This is the crank-side upright of a portable cable stripper (5 kg at most). Datum: middle of the inner face's lower edge; x outwards, y rearwards, z up.

- Base at z 0, top plate at z 198. Each has a spigot 27.96 mm wide and 1 mm high, reaching x 3, and two M6 screws at x 6.5, y ±21, up to 16 mm deep.
- Bearing 6002 (32 x 9 mm, inner ring 20.4 mm outside) at z 39, from x 0, with a 0.2 mm shim and 0.1 mm end play. It is already on the shaft.
- Blade carrier: runners 27.9 mm wide, to x 2.95, lower corners R7; they stop at z 66.2.
- Panel tongue, 7.8 mm thick at y -31, enters from above and presses at x 3.
- An 8 mm axle withdraws at z 154.
- Guards at y ±40: M4 screws at x 7, z 103, 9 mm deep.
- Cutting pulls 400 N between seat and top.
- 4,000 yearly.

The bearing sets the thickness. Its seat is 9.3 mm deep for ring, shim and end play, and a 3.7 mm floor behind it holds the shaft endways: 13 mm in all. Strength asks for far less, as 400 N on about 620 mm² beside the seat is 0.6 MPa. Aluminium 6061-T6 therefore serves, at about 0.5 kg against 1.4 kg in steel.

The seat is bored to 32.01 mm, so the plate slides over the bearing. A 25 mm hole in the floor clears the turning inner ring and leaves a 3.5 mm ledge.

Seat, guideway and panel groove all open to the inner face and are milled from there. The guideway, 28 mm wide and 3 mm deep, ends at z 66.2 as the carrier's stop. Its R6 corners clear the runners' R7. A short stub of it at the foot takes the base's spigot. The 8 mm groove runs the full height to let the panel in.

The front M6 threads lie between guideway and groove, with 4.8 and 3.9 mm of metal to their corners. A 9 mm hole passes the axle.

The model, in CadQuery:

```python
"""Right side plate."""

import cadquery as cq

PITCH = {4: 0.7, 5: 0.8, 6: 1, 8: 1.25, 12: 1.75}  # ISO metric coarse
CORE = {4: 3.3, 5: 4.2, 6: 5, 8: 6.8, 12: 10.2}  # tap drills
BASE_T = 16
FRAME_D = 80
INSIDE = 64
SIDE_T = 13
SIDE_H = 198
TOP_Z = BASE_T + SIDE_H
BOLT_Y = 42
BOLT_THREAD = 18
WAY_DEPTH = 3  # of guideway and groove
WAY_W = 28
WAY_R = 6
SPIGOT_H = 1
FOOT_WAY_H = 8  # a stub of guideway that takes the base's spigot
SERVICE_HOLE = 9  # the blade's axle is pushed out through it, with the carrier wound right up
GROOVE_W, GROOVE_Y = 8, -31  # the panel's groove
SHAFT_Z = 55
BEARING_W = 9
SEAT_SHIM_T = 0.2
SHAFT_PLAY = 0.1
SEATS = {-1: (31.99, BEARING_W), 1: (32.01, BEARING_W + SEAT_SHIM_T + SHAFT_PLAY)}  # bore (M6, H7) and depth; the two floors hold the roller both ways
SEAT_THROUGH = 25  # clears the bearing's turning inner ring and lets the shaft out to the crank
GUARD_THREAD = 11
GUARD_SCREW_X, GUARD_SCREW_Z = 39, 119
ROOT_D = 21
BLADE_Z = 100.5
BLADE_D = 50
CARRIER_TOP = 43
RUNNER_END = 9
SHOULDER_Z = BLADE_Z + CARRIER_TOP
EDGE_GAP = 0.7  # from the blade's edge to the root of the V groove in the roller under the wire, with the carrier on its stop; a 1.5 wire stands 1.8 high in that groove
DOWN, UP = BLADE_Z - BLADE_D / 2 - EDGE_GAP - SHAFT_Z - ROOT_D / 2, TOP_Z - SPIGOT_H - SHOULDER_Z  # the blade's travel
WAY_END_Z = BLADE_Z - DOWN - RUNNER_END


def drilled(d, thread):
    """Depth of the drilled hole under a blind thread."""
    return thread + 3 * PITCH[d]


def tapped(body, d, thread, at, out):
    """Cuts a blind thread at a point of the face that looks toward out."""
    face = cq.Workplane(cq.Plane(origin=at, normal=out))
    return body.copyWorkplane(face).cboreHole(CORE[d], d, thread, drilled(d, thread))


side = 1

inner, (seat_d, seat_depth) = "YZ", SEATS[side]
plate = (
    cq.Workplane(inner)
    .moveTo(0, SIDE_H / 2)
    .rect(FRAME_D, SIDE_H)
    .moveTo(0, SHAFT_Z - BASE_T)
    .circle(SEAT_THROUGH / 2)
    .moveTo(0, BLADE_Z + UP - BASE_T)
    .circle(SERVICE_HOLE / 2)
    .extrude(side * SIDE_T)
)
seat = cq.Workplane(inner).moveTo(0, SHAFT_Z - BASE_T).circle(seat_d / 2).extrude(side * seat_depth)
guideway = (
    cq.Workplane(inner)
    .moveTo(0, WAY_END_Z - BASE_T + SIDE_H / 2)
    .rect(WAY_W, SIDE_H)
    .moveTo(0, 0)
    .rect(WAY_W, 2 * FOOT_WAY_H)
    .extrude(side * WAY_DEPTH)
    .edges("|X")
    .fillet(WAY_R)
)
groove = cq.Workplane(inner).moveTo(GROOVE_Y, SIDE_H / 2).rect(GROOVE_W, SIDE_H).extrude(side * WAY_DEPTH)
plate = plate.cut(seat).cut(guideway).cut(groove)

for way in (-1, 1):
    plate = tapped(plate, 6, BOLT_THREAD, (side * SIDE_T / 2, way * BOLT_Y / 2, 0), (0, 0, -1))
    plate = tapped(plate, 6, BOLT_THREAD, (side * SIDE_T / 2, way * BOLT_Y / 2, SIDE_H), (0, 0, 1))
    plate = tapped(plate, 4, GUARD_THREAD, (side * (GUARD_SCREW_X - INSIDE / 2), way * FRAME_D / 2, GUARD_SCREW_Z - BASE_T), (0, way, 0))

result = plate
```
